Each of a robot's two wheel drives needs a first reduction stage between a motor's brass pinion and the next wheel, running at about 2,100 rpm in a closed case; 200,000 a year. Heights count from the case's floor: the gear turns on a fixed 2 mm steel pin in a boss 3.6 mm across and 1.5 mm high, the cover lies at 9.6 mm, the motor pinion (12 teeth, shifted +0.3) spans 0.3 to 4.7 mm at 10.8 mm between centres, and the next wheel (30 teeth, shifted -0.3) spans 5.1 to 9.3 mm at 12.6 mm. All teeth are module 0.6 with a 20 degree pressure angle, and a stalled wheel puts 17 N mm on this gear.

The centre distances give the teeth: 10.8 / 0.3 - 12 = 24 for the wheel, and 12.6 / 0.3 - 30 = 12 for the pinion. Twelve teeth would be undercut at standard proportions, so the pinion is shifted by +0.3 and the wheel by -0.3, which keeps both distances.

Moulded in acetal, wheel and pinion are one piece, and the material runs on the steel pin without a bush. The stalled load is 17 / 3.6 = 4.7 N on a pinion tooth. Over 4 mm of shared width, from 5.1 to 9.1 mm when the gear sits on the boss, with a form factor of 0.3, that is 6.5 MPa.

The wheel is 4.2 mm wide and the pinion 4.8. A recess in the wheel's face, 4.6 mm across and 1.4 mm deep, drops over the pin's boss, so the gear runs on the boss with 0.1 mm below it. The bore is 2.12 mm, chamfered to find the pin. The wheel is too small to be worth thinning to a web.

The model, in FreeCAD:

```python
"""First gear; z = 0 is the wheel's recessed face, 0.1 mm above the case's floor when the gear sits on the pin's boss."""

import FreeCAD as App
import Part
from FreeCAD import Vector
from math import acos, cos, degrees, pi, radians, sin, tan

MODULE, SHIFT, BACKLASH, PINION_TEETH = 0.6, 0.3, 0.1, 12
CLUSTER_TEETH = (24, 30, 36)
GEAR_W = 4.2
CLUSTER_W = 9
PIN_D = 2
PIN_BOSS, PIN_BOSS_H = 3.6, 1.5


def polar(r, angle):
    return Vector(r * cos(radians(angle)), r * sin(radians(angle)), 0)


def gear_outline(teeth, shift, phase=0):
    """Involute teeth of 20 degrees; with phase 0 a tooth points along +x."""
    pitch, pressure = MODULE * teeth / 2, radians(20)
    base, tip, root = pitch * cos(pressure), pitch + MODULE * (1 + shift), pitch - MODULE * (1.25 - shift)
    involute = lambda a: tan(a) - a
    thick = MODULE * (pi / 2 + 2 * shift * tan(pressure)) - BACKLASH / 2
    half = lambda r: degrees(thick / 2 / pitch + involute(pressure) - involute(acos(min(base / r, 1))))
    start, step, edges = max(base, root), 360 / teeth, []
    for k in range(teeth):
        a = (k + phase) * step
        at = lambda r, s: polar(r, a + s * half(r))
        if start > root:
            edges.append(Part.makeLine(at(root, -1), at(start, -1)))
        edges.append(Part.Arc(at(start, -1), at((start + tip) / 2, -1), at(tip, -1)).toShape())
        edges.append(Part.makeLine(at(tip, -1), at(tip, 1)))
        edges.append(Part.Arc(at(tip, 1), at((start + tip) / 2, 1), at(start, 1)).toShape())
        if start > root:
            edges.append(Part.makeLine(at(start, 1), at(root, 1)))
        edges.append(Part.makeLine(at(root, 1), polar(root, a + step - half(root))))
    return Part.Face(Part.Wire(edges))


def pin_hole(case_side):
    """A gear's bore; the end that faces the case is sunk for the pin's boss."""
    way = -1 if case_side else 1
    depth = PIN_BOSS_H - 0.1
    floor = case_side + way * depth
    r = (PIN_D + 0.12) / 2
    up = Vector(0, 0, way)
    bore = Part.makeCylinder(r, CLUSTER_W)
    sink = Part.makeCylinder((PIN_BOSS + 1) / 2, depth, Vector(0, 0, case_side), up)
    # Mouth of 45 degrees
    lead_in = Part.makeCone(r + 0.3, r, 0.3, Vector(0, 0, floor), up)
    return [bore, sink, lead_in]


teeth = CLUSTER_TEETH[0]
case_side = 0

wheel = gear_outline(teeth, -SHIFT, 0.5).extrude(Vector(0, 0, GEAR_W))
pinion = gear_outline(PINION_TEETH, SHIFT).extrude(Vector(0, 0, CLUSTER_W - GEAR_W))
pinion.translate(Vector(0, 0, GEAR_W))

gear = wheel.fuse(pinion).removeSplitter()
for tool in pin_hole(case_side):
    gear = gear.cut(tool)

result = gear.removeSplitter()
Part.show(result)
```
